This is the main piece of a push-along wooden race car, and it carries everything else. Positions are from the rear axle's centre line and the floor, on the middle plane.

- Two 6 mm steel axles, 6.25 mm over their knurled ends, turn in it. They lie at 0 and 112 mm, 23 mm above the floor.
- The wheel hubs' end faces stand 41 mm apart, with a washer 1.6 mm thick on each side.
- Tyres are 46 mm across; the nose must meet a wall before they do.
- Driver's head: a 25 mm ball on an 8 x 30 mm dowel, half of it in the body, leaning back 25°. The dowel enters the ball at 19.3 mm, 39.8 mm up.
- Windscreen: 2.5 mm sheet, also leaning back 25°. Its foot is 33 mm wide, at 37.5 mm and 44 mm up, with a tongue 16 mm wide and 6 mm long below.
- At least 12 mm ground clearance; at most 40 mm wide for a child's grip; at most 200 mm long.
- 133 N pressed on the bonnet; 90 N pulls on head, screen and wheels.
- Indoors, dry to humid. 3,000 a year.

Solid beech with the grain lengthwise takes these loads and needs no joints. At 36 mm wide it leaves 41 - 3.2 - 36 = 1.8 mm of side play, while the wood moves only about 0.6 mm across the year. The bores are 6.6 mm, so lacquer won't stop the knurled ends passing. They lie 9 mm above the underside, which gives 14 mm below the car and leaves 5.7 mm of wood under each bore.

A router cuts the outline from a planed blank, held by its flat flanks and underside. Shoulders are rounded 12 mm; the underside and cockpit edges get 1 mm. The nose stands 2.5 mm ahead of the tyres.

The glue seats are cut after lacquering, so they stay bare: a cup 1.2 mm deep with an 8 mm hole for the head, and a 2.8 mm slot with a round-ended mortise for the screen. Both lean 25°, so they share a fixture. The mortise is 18 mm long and 6.5 mm deep, which leaves the tongue room for glue.

The model, in FreeCAD:

```python
"""Body. x counts from the rear axle, heights from the underside, which is 14 mm above the floor."""

import math

import FreeCAD as App
import Part
from FreeCAD import Vector

BODY_W = 36
NOSE_X = 137.5
NOSE_H = 11.5  # upright part of the nose
CROWN = [(22, 63), (76, 23.5), (285, 17), (105, 37)]  # radius and turn of each arc, nose to tail
SHOULDER_R = 12
EDGE_R = 1  # round the underside and the cockpit
COCKPIT_AT = (12.5, 40.5)  # x and height of the axis of the notch
COCKPIT_R = 15
CUP_DEPTH = 1.2  # the head's seat in the floor of the notch
WHEELBASE = 112
AXLE_H = 9
BEARING_D = 6.6
LEAN = 25  # backward, of the screen and of the driver's dowel
SCREEN_AT = (37.5, 30)  # x and height of the middle of the slot's floor
SCREEN_T = 2.5  # extruded sheet, 2.3 to 2.7
TONGUE_W, TONGUE_L = 16, 6  # centres the screen in its mortise
SLOT_W = SCREEN_T + 0.3  # takes the sheet and a film of clear epoxy
MORTISE_L, MORTISE_DEPTH = TONGUE_W + 2, TONGUE_L + 0.5  # over its round ends, and below the slot
HEAD_D = 25
DOWEL_D = 8
DOWEL_HOLE_DEPTH = 15.5  # in the head and in the body
AXLES_X = (0, WHEELBASE)
Y_AXIS = Vector(0, 1, 0)


def leaning(x, height):
    """A place on the body's middle plane whose z leans back toward the tail."""
    return App.Placement(Vector(x, 0, height), App.Rotation(Y_AXIS, -LEAN))


SLOT = leaning(*SCREEN_AT)
SEAT = leaning(*COCKPIT_AT) * App.Placement(
    Vector(0, 0, -COCKPIT_R - CUP_DEPTH), App.Rotation()
)  # the bottom of the cup


def crown_line():
    """The body's side outline, from the foot of the nose over the bonnet and out past the tail."""
    # The foot starts below the underside, which is cut flat later
    foot = Vector(NOSE_X, 0, -5)
    end = Vector(NOSE_X, 0, NOSE_H)
    edges = [Part.LineSegment(foot, end).toShape()]
    angle = 0
    for radius, turn in CROWN:
        cx = end.x - radius * math.cos(math.radians(angle))
        cz = end.z - radius * math.sin(math.radians(angle))
        middle = math.radians(angle + turn / 2)
        angle += turn
        start = end
        through = Vector(cx + radius * math.cos(middle), 0, cz + radius * math.sin(middle))
        end = Vector(
            cx + radius * math.cos(math.radians(angle)),
            0,
            cz + radius * math.sin(math.radians(angle)),
        )
        edges.append(Part.Arc(start, through, end).toShape())
    edges.append(Part.LineSegment(end, foot).toShape())
    return Part.Wire(edges)


side = Part.Face(crown_line()).translated(Vector(0, -BODY_W / 2, 0))
body = side.extrude(Vector(0, BODY_W, 0))
shoulders = [
    e for e in body.Edges if abs(e.CenterOfMass.y) > 1 and e.CenterOfMass.z > 0
]
body = body.makeFillet(SHOULDER_R, shoulders)
body = body.cut(
    Part.makeBox(4 * NOSE_X, 2 * BODY_W, BODY_W, Vector(-2 * NOSE_X, -BODY_W, -BODY_W))
)
underside = min(body.Faces, key=lambda f: f.CenterOfMass.z)
body = body.makeFillet(EDGE_R, underside.Edges)

# Cockpit: a round notch right across the crown
cockpit_x, cockpit_h = COCKPIT_AT
body = body.cut(
    Part.makeCylinder(COCKPIT_R, 2 * BODY_W, Vector(cockpit_x, -BODY_W, cockpit_h), Y_AXIS)
)
notch = min(body.Faces, key=lambda f: f.CenterOfMass.distanceToPoint(SEAT.Base))
body = body.makeFillet(EDGE_R, notch.Edges)

# Windscreen slot, and the mortise in its floor
slot = Part.makeBox(SLOT_W, BODY_W, SHOULDER_R, Vector(-SLOT_W / 2, -BODY_W / 2, 0))
r = SLOT_W / 2
y = MORTISE_L / 2 - r
outline = Part.Wire(
    [
        Part.Arc(Vector(r, y, 0), Vector(0, y + r, 0), Vector(-r, y, 0)).toShape(),
        Part.LineSegment(Vector(-r, y, 0), Vector(-r, -y, 0)).toShape(),
        Part.Arc(Vector(-r, -y, 0), Vector(0, -y - r, 0), Vector(r, -y, 0)).toShape(),
        Part.LineSegment(Vector(r, -y, 0), Vector(r, y, 0)).toShape(),
    ]
)
mortise = Part.Face(outline).extrude(Vector(0, 0, -MORTISE_DEPTH))
slot = slot.fuse(mortise).removeSplitter()
slot.Placement = SLOT
body = body.cut(slot)

# Cup for the head, dowel hole and axle bores
head = Part.makeSphere(HEAD_D / 2, Vector(0, 0, HEAD_D / 2))
head.Placement = SEAT
body = body.cut(head)
dowel = Part.makeCylinder(DOWEL_D / 2, 2 * DOWEL_HOLE_DEPTH, Vector(0, 0, -DOWEL_HOLE_DEPTH))
dowel.Placement = SEAT
body = body.cut(dowel)
for x in AXLES_X:
    body = body.cut(
        Part.makeCylinder(BEARING_D / 2, 2 * BODY_W, Vector(x, -BODY_W, AXLE_H), Y_AXIS)
    )

result = body
Part.show(result)
```
